A breaker on a top-hat rail is held by sprung catches. To take it off, the user pulls a slide 4.2 mm forward, and this part must draw the catch back by 1.9 mm, at right angles to the pull.

It turns on a fixed plastic sleeve, about 4.4 mm thick, between case ribs 4.3 mm apart. From the sleeve's axis, "forward" is away from the rail and "outward" is towards the case's end. The slide's bar has its front face 4.05 mm behind the axis, and reaches from 7.2 to 9.8 mm outward. The catch offers a ledge 0.28 mm inward of the axis, from 3.5 to 5.05 mm behind it; push that outward. Its spring resists with 1.9 N, rising to 3.0 N. When the breaker is clipped on, the catch must move without taking the slide along.

The case's end wall is 10 mm outward. A guard starts 2.1 mm ahead of the axis, from 7.35 mm outward. We use 2,000,000 a year.

Pull and catch move at right angles, and 4.2 mm has to become 1.9 mm, so a bell crank fits. It is injection moulded in glass-filled PBT, 4 mm thick.

The long arm is 8.6 mm and the short one 4.3 mm. From 22° behind square, the slide's pull swings the lever 28.5°. The short arm's end then travels 2 × 4.3 × sin 14.25° = 2.1 mm. It swings equally to both sides of square, so it wanders only 0.13 mm along the catch's ledge. At the slide, the spring's 3.0 N is felt as 3.0 × 4.3 / 8.6 = 1.5 N.

Both arms have round ends and merely push. When the rail presses the catch aside, its ledge moves away from the short arm, and lever and slide stay where they are.

The hub is 6.5 mm across with a 4.55 mm hole, which turns freely on the sleeve. Its 0.15 mm of play lets the load push the hub inward and forward, which costs the catch 0.09 mm, and the short arm starts 0.08 mm off the ledge. So the catch moves 2.12 − 0.09 − 0.08 = 1.95 mm, 0.05 mm more than it must. A 4.7 mm hole would double the play, and with a short arm of 4.1 mm would give only 2.02 − 0.18 − 0.03 = 1.81 mm, 0.1 mm too little. The smaller hole alone would just reach 1.9 mm, with nothing left for moulding tolerances; hence the 4.3 mm arm. The long arm is 1.6 mm wide at its toe and widens towards the hub, the short arm 1.4 mm. At full pull the long arm clears the guard's corner by only 0.1 mm.

The model, in CadQuery:

```python
"""Release lever. Turns on a fixed sleeve, and draws the catch with twice the slide's force.

The origin is on the sleeve's axis, at half the thickness; X is forward and Y inward.
The long arm is drawn square to the pull: at rest the lever stands 22 degrees clockwise from here.
"""

import math

import cadquery as cq

release_arms, release_rest, release_swing, release_d, release_w = (8.6, 4.3), -22, 28.5, 6.5, 4


def polar(r, angle):
    return r * math.cos(math.radians(angle)), r * math.sin(math.radians(angle))


def bar(width, a, b):
    """A straight bar of even width with round ends."""
    dx, dy = b[0] - a[0], b[1] - a[1]
    return (
        cq.Workplane("XY", origin=((a[0] + b[0]) / 2, (a[1] + b[1]) / 2, -release_w / 2))
        .slot2D(math.hypot(dx, dy) + width, width, math.degrees(math.atan2(dy, dx)))
        .extrude(release_w)
    )


toe, lobe = (0, -release_arms[0]), polar(release_arms[1], 180 - release_swing / 2 - release_rest)

result = (
    cq.Workplane("XY", origin=(0, 0, -release_w / 2))
    .circle(release_d / 2)
    .extrude(release_w)
    .union(bar(1.6, (1.2, 0), toe))
    .union(bar(1.6, (2.2, -0.5), toe))
    .union(bar(1.4, polar(2.5, 160), lobe))
    .cut(cq.Workplane("XY").circle(2.275).extrude(release_w, both=True))  # more play would cost the catch its travel
)
```
